Hoses and cables pass through a robot's wrist joint and twist there by up to 200° either way. They must not rub on cast or hardened edges. Design a lining for the joint's bore.

Heights are along the joint's axis. A gear has a 102 mm bore from z = −16 to 27. A wrist casting has a 102 mm bore from z = 45 to 86 and opens out above. Between them, from z = 27 to 45, lies the bare 115 mm bore of a bearing. Gear, bearing ring and casting turn as one. The gear's heights hold for a 2 mm shim between gear and bearing. This shim is picked by thickness to set the gear's mesh, so the gear may sit a little higher or lower.

The casting and bearing are assembled first. The lining goes in from below, and the gear closes the joint after it. There is no room for screws and no thread to use, yet the lining must not wander. Leave as much width for the lines as you can.

One joint per robot, 150 robots a year.

The bearing's wider bore between two narrower ones is a ready-made pocket. A collar on the lining can be trapped there, and no fastener is needed.

The collar is 114.6 mm across and 17 mm long, from z = 28 to 45, which leaves 1 mm of end play in the 18 mm pocket. Below it the tube is 101 mm across, to fit the gear. Above it the tube is 99 mm, so it enters the rough casting easily.

The gear's shim sets this end play. With only 0.1 mm, the gear would strike the collar before it seats whenever the shim is thinner than 1.9 mm. With 1 mm the gear can sit up to 1 mm higher, on a shim down to 1 mm. With the 2 mm shim the lining can shift by 1 mm, and it still covers both edges.

The bore is 91 mm throughout, with walls of 4 and 5 mm. They carry no load. The tube runs from z = −26 to 90 and so covers the edges at −16 and 86. Chamfers of 2.5 mm at both mouths guide the lines.

I turn it from acetal tube. It is slippery against hose and cable jackets, and it wears in place of them.

The part in build123d (millimetres):

```python
"""Axis 5 sleeve."""

import math
from collections import namedtuple
from build123d import *

Spigot = namedtuple("Spigot", "plane d top floor cleared")  # cleared: the diameter out to which its shoulder is cut
Groove = namedtuple("Groove", "plane d top floor inner")  # a ring groove in a face
Flat = namedtuple("Flat", "plane corners top floor")
Holes = namedtuple("Holes", "plane spots d depth kind blind sink", defaults=("drill", False, None))  # kind: drill, tap, fine or ream; sink: the counterbore's d and depth
PITCH = {3: 0.5, 4: 0.7, 5: 0.8, 6: 1, 8: 1.25, 10: 1.5, 12: 1.75, 16: 2, 24: 3}  # ISO 261
FINE_PITCH = 1.5
DRILL_POINT = 118
LEAD_IN = 0.8


def rect(x0, x1, y0, y1, r=0):
    return [(x0, y0, r), (x1, y0, r), (x1, y1, r), (x0, y1, r)]


def pitch_of(holes):
    return {"tap": PITCH.get(holes.d), "fine": FINE_PITCH}.get(holes.kind, 0)


def drill_size(holes):
    return round(holes.d - (0.2 if holes.kind == "ream" else pitch_of(holes)), 2)


def drill_depth(holes):
    return holes.depth + (0.6 if holes.kind == "ream" else 3 * pitch_of(holes))


def places(holes, lift=0):
    return [holes.plane.location * Pos(x, y, lift) for x, y in holes.spots]


CROSS_BORE = 115
CROSS_W = 28
CROSS_PILOT = 5
O_RING_DEPTH = 2
O_RING_W = 3.4
CROSS_5 = 22
NECK_BORE = 102


def outline(corners):
    """A face through corners (x, y) or (x, y, radius)."""
    turn = sum(a[0] * b[1] - b[0] * a[1] for a, b in zip(corners, [*corners[1:], corners[0]]))
    with BuildSketch() as sketch:
        Polygon(*[c[:2] for c in (corners if turn > 0 else corners[::-1])], align=None)
        for x, y, *radius in corners:
            if radius and radius[0]:
                fillet(sketch.vertices().sort_by_distance((x, y, 0))[0], radius[0])
    return sketch.sketch.face()


def slab(plane, shape, z0, z1, mode=Mode.ADD, taper=0, edge=0):
    """Extrudes corners or a face from z0 to z1 of the plane; edge rounds the far end."""
    face = shape if isinstance(shape, Face) else outline(shape)
    solid = extrude(plane.offset(z0) * face, abs(z1 - z0), dir=plane.z_dir * (z1 - z0), taper=taper, mode=Mode.PRIVATE).solid()
    if edge:
        solid = solid.fillet(edge, solid.faces().sort_by(Axis(plane.origin, plane.z_dir * (z1 - z0)))[-1].edges())
    add(solid, mode=mode)


def turned(profile, plane=Plane.XY, mode=Mode.ADD):
    """Revolves corners (radius, z) about the plane's normal."""
    revolve(plane * (Plane.XZ * outline(profile)), Axis(plane.origin, plane.z_dir), mode=mode)


def hole_shape(holes):
    r, depth = holes.d / 2, holes.depth
    profile = [(0, 0), (r, 0), (r, -depth), (0, -depth)]
    if holes.blind:
        core, end = drill_size(holes) / 2, drill_depth(holes)
        profile[3:] = [(core, -depth), (core, -end)] * (core < r) + [(0, -end - core / math.tan(math.radians(DRILL_POINT / 2)))]
    if holes.sink:
        profile[1:2] = [(holes.sink[0] / 2, 0), (holes.sink[0] / 2, -holes.sink[1]), (r, -holes.sink[1])]
    return Solid.revolve(Plane.XZ * outline(profile), 360, Axis.Z)


def machine(*cuts):
    """Takes seats, flats and holes out of the part that is being built."""
    for cut in cuts:
        if isinstance(cut, Holes):
            shape = hole_shape(cut)
            add([place * shape for place in places(cut)], mode=Mode.SUBTRACT)
        elif isinstance(cut, Flat):
            slab(cut.plane, cut.corners, cut.floor, cut.top, Mode.SUBTRACT)
        elif isinstance(cut, Groove):
            turned(rect(cut.inner / 2, cut.d / 2, cut.floor, cut.top + 1), cut.plane, Mode.SUBTRACT)
        elif isinstance(cut, Spigot):
            r = cut.d / 2
            turned([(r, cut.floor), (cut.cleared / 2, cut.floor), (cut.cleared / 2, cut.top), (r - LEAD_IN, cut.top), (r, cut.top - LEAD_IN)], cut.plane, Mode.SUBTRACT)
        else:
            r = cut.d / 2
            mouth = [(r, cut.top - LEAD_IN), (r + LEAD_IN, cut.top)] if cut.fit else [(r, cut.top)]
            turned([(0, cut.floor), (r, cut.floor), *mouth, (0, cut.top)], cut.plane, Mode.SUBTRACT)


def steps(*lands, edge=0.5, inside=False):
    """A turned outline from lands (d, z0, z1) that follow each other, with every standing corner chamfered."""
    way, points = -1 if inside else 1, []
    for k, (d, z0, z1) in enumerate(lands):
        r = d / 2
        before, after = (k == end or way * lands[k + n][0] < way * d for end, n in ((0, -1), (len(lands) - 1, 1)))
        points += ([(r - way * edge, z0), (r, z0 + edge)] if before else [(r, z0)]) + ([(r, z1 - edge), (r - way * edge, z1)] if after else [(r, z1)])
    return points


def bore(*lands, edge=0.5):
    return steps(*lands, edge=edge, inside=True)


Turning = namedtuple("Turning", "outside inside grooves", defaults=(None, ()))  # grooves: d and z of each O-ring


def o_ring_groove(d, z):
    turned(rect(d / 2 - O_RING_DEPTH, d / 2, z - O_RING_W / 2, z + O_RING_W / 2), mode=Mode.SUBTRACT)


def blank(turning):
    inside = turning.inside or [(0, turning.outside[0][1]), (0, turning.outside[-1][1])]
    turned(turning.outside + inside[::-1])
    for groove in turning.grooves:
        o_ring_groove(*groove)


SLEEVE_5_ENDS, SLEEVE_5_COLLAR = (-26, 90), (CROSS_5 + CROSS_PILOT + 1, CROSS_5 + CROSS_W - CROSS_PILOT)  # it lines the bore of axis 5; its collar is shut in between the bearing's two pilots, with 1 mm of play for a thinner shim between gear and bearing
SLEEVE_5_BLANK = Turning(steps((NECK_BORE - 1, SLEEVE_5_ENDS[0], SLEEVE_5_COLLAR[0]), (CROSS_BORE - 0.4, *SLEEVE_5_COLLAR), (NECK_BORE - 3, SLEEVE_5_COLLAR[1], SLEEVE_5_ENDS[1])), bore((NECK_BORE - 11, *SLEEVE_5_ENDS), edge=2.5))


def turned_piece(turning, *holes):
    with BuildPart() as piece:
        blank(turning)
        machine(*holes)
    return piece.part


result = turned_piece(SLEEVE_5_BLANK)
```
